The body of a control cabinet is open at the top, 650 mm wide and 417 mm deep, in 2 mm sheet. Its door is 130 mm taller than the body. Close the body's top, and close the space behind the raised part of the door as well. Datum is the body's front upper edge. The door's back stands 3 mm in front of it and carries a foam seal. The seal's top strip is 14 mm wide, 640 mm long and centred 118 mm above the datum; it needs a flat face in the plane of the body's front. The side strips, also 14 mm wide, run down from its ends onto the body's front returns, which are 20 mm wide, and need the same. The foam is 4.5 mm thick when free. Wood dust must stay out. The part is welded on and painted with the body. We make 120 cabinets a year.

Two faces are needed, one level and one upright, so a single sheet with one bend gives both and has no seam for dust. I use 2 mm DC01, like the body it is welded to.

The level part is 650 x 417 mm and lies on the body's edges. The upright part rises 130 mm, flush with the body's front. The seal covers the band from 111 to 125 mm, so it lands 5 mm below the free edge. The inside bend radius is 2 mm.

The outside radius is then 4 mm, which leaves a groove above each of the body's front returns, 4 mm high at the front and 0.5 mm at the return's back. The seal's side strips cross these grooves, and foam squeezed by 1.5 mm can't fill them, so left open they let dust in. I have both filled with weld over the full 20 mm of the return and ground flush with the body's front before painting, which gives the side strips a flat face across the joint.

The upright has no returns at its ends, so only the bend holds it. It may give at the middle when the door is drawn shut, and the seal's squeeze there has to be tested.

The model, in FreeCAD:

```python
"""Cabinet roof."""

import math

import FreeCAD as App
import Part
from FreeCAD import Vector

COVER_T = 2
CABINET_W = 650
CABINET_D = 550
CABINET_Z1 = 2000
DOOR_D = 130
DOOR_Z1 = 2130
DOOR_GAP = 3
SHELL_D = CABINET_D - DOOR_D - DOOR_GAP

height = DOOR_Z1 - CABINET_Z1
y = -CABINET_W / 2
inner_r = COVER_T
outer_r = inner_r + COVER_T
inner_mid = outer_r - inner_r * math.sqrt(0.5)
outer_mid = outer_r - outer_r * math.sqrt(0.5)

# Both bend arcs are centred at x = z = outer_r
p1 = Vector(0, y, height)
p2 = Vector(0, y, outer_r)
p3 = Vector(outer_r, y, 0)
p4 = Vector(SHELL_D, y, 0)
p5 = Vector(SHELL_D, y, COVER_T)
p6 = Vector(outer_r, y, COVER_T)
p7 = Vector(COVER_T, y, outer_r)
p8 = Vector(COVER_T, y, height)

section = Part.Wire([
    Part.LineSegment(p1, p2).toShape(),
    Part.Arc(p2, Vector(outer_mid, y, outer_mid), p3).toShape(),
    Part.LineSegment(p3, p4).toShape(),
    Part.LineSegment(p4, p5).toShape(),
    Part.LineSegment(p5, p6).toShape(),
    Part.Arc(p6, Vector(inner_mid, y, inner_mid), p7).toShape(),
    Part.LineSegment(p7, p8).toShape(),
    Part.LineSegment(p8, p1).toShape(),
])

# Under the bend, the groove above each of the body's front returns is filled with weld and ground flush
piece = Part.Face(section).extrude(Vector(0, CABINET_W, 0))

result = piece
Part.show(result)
```
